- Closes the coupling bay of a vacuum pump towards the motor. It keeps fingers off a fan and lets in about 4 l/s of cooling air.
- Positions in mm from the shaft axis (right, up), seen from the motor.
- It is held between the housing's face, 118.5 mm wide and from −80 to 95 high, and the motor flange. The base lies directly below, at −80.
- Passing through: M6 screws at (±49, 73) and (±49, −71); 5 mm dowels at (−43.5, 89) and (43.5, −57); 8 mm sleeves with 8.5 mm screw heads at (±53.5, 84) and (±53.5, −60). It must slide off over these heads.
- The fan's sleeve, 38 mm wide, turns in the middle. The blades span radii of 25 to 47 mm, and their edges run 5 mm from the flange's contact face.
- ISO 13857 asks for 5 mm behind round holes up to 8 mm, and 20 mm behind holes up to 10 mm.
- 3,000 a year, one per pump.

With the blades only 5 mm behind the guard's outer face, ISO 13857 settles the vents: round, and no wider than 8 mm. I use 7 mm.

- **Vents:** 16 holes at 26 mm radius and 22 at 35 mm feed the inner part of the blades, which throw the air outward. Together they open 38 × 38.5 = 1,460 mm², so 4 l/s enters at about 2.7 m/s. At least 2 mm of metal stays between them.
- **Eye, 42 mm:** it leaves a 2 mm gap round the turning sleeve, too narrow for a finger.
- **Thickness, 1 mm:** the sheet is clamped at its corners, so it needs little stiffness of its own. It leaves 4 mm to the blades.
- **Outline, 118.5 × 174 mm:** it matches the housing's width and ends 1 mm above the base, so it doesn't scrape when the motor comes off.
- **Fixing holes:** 9 mm passes the 8.5 mm heads. The holes for screws and dowels are 6.6 and 5.5 mm, since the guard needs no exact place.

The flat blank is laser cut from DC01, which needs no tool for its 49 holes, and painted black.

The part in build123d (millimetres):

```python
"""Fan guard. Shuts the coupling bay; the fan draws its air through the vents"""

from build123d import *

TOP = 95
BOTTOM = -80
CORNERS = [(y, z) for y in (-53.5, 53.5) for z in (-60, 84)]
CLEAR = {4: 4.5, 5: 5.5, 6: 6.6, 8: 9}
SLEEVE_HOLE = 9
GUARD_T, GUARD_W, GUARD_EYE, VENT_D, VENT_RINGS = 1, 118.5, 42, 7, ((26, 16), (35, 22))  # ISO 13857: the blades run 5 behind the vents
FLANGE_LOW = BOTTOM + 1
FLANGE_SCREWS, FLANGE_DOWELS = [(y, z) for y in (-49, 49) for z in (-71, 73)], [(-43.5, 89), (43.5, -57)]
GUARD_HOLES = [([(p.position.X, p.position.Y) for ring in VENT_RINGS for p in PolarLocations(*ring)], VENT_D),
               (CORNERS, SLEEVE_HOLE), (FLANGE_SCREWS, CLEAR[6]), (FLANGE_DOWELS, CLEAR[5]), ([(0, 0)], GUARD_EYE)]

with BuildPart() as guard:
    with BuildSketch():
        with Locations((0, (TOP + FLANGE_LOW) / 2)):
            RectangleRounded(GUARD_W, TOP - FLANGE_LOW, 2)
        for spots, d in GUARD_HOLES:
            with Locations(*spots):
                Circle(d / 2, mode=Mode.SUBTRACT)
    extrude(amount=GUARD_T)

result = guard.part
```
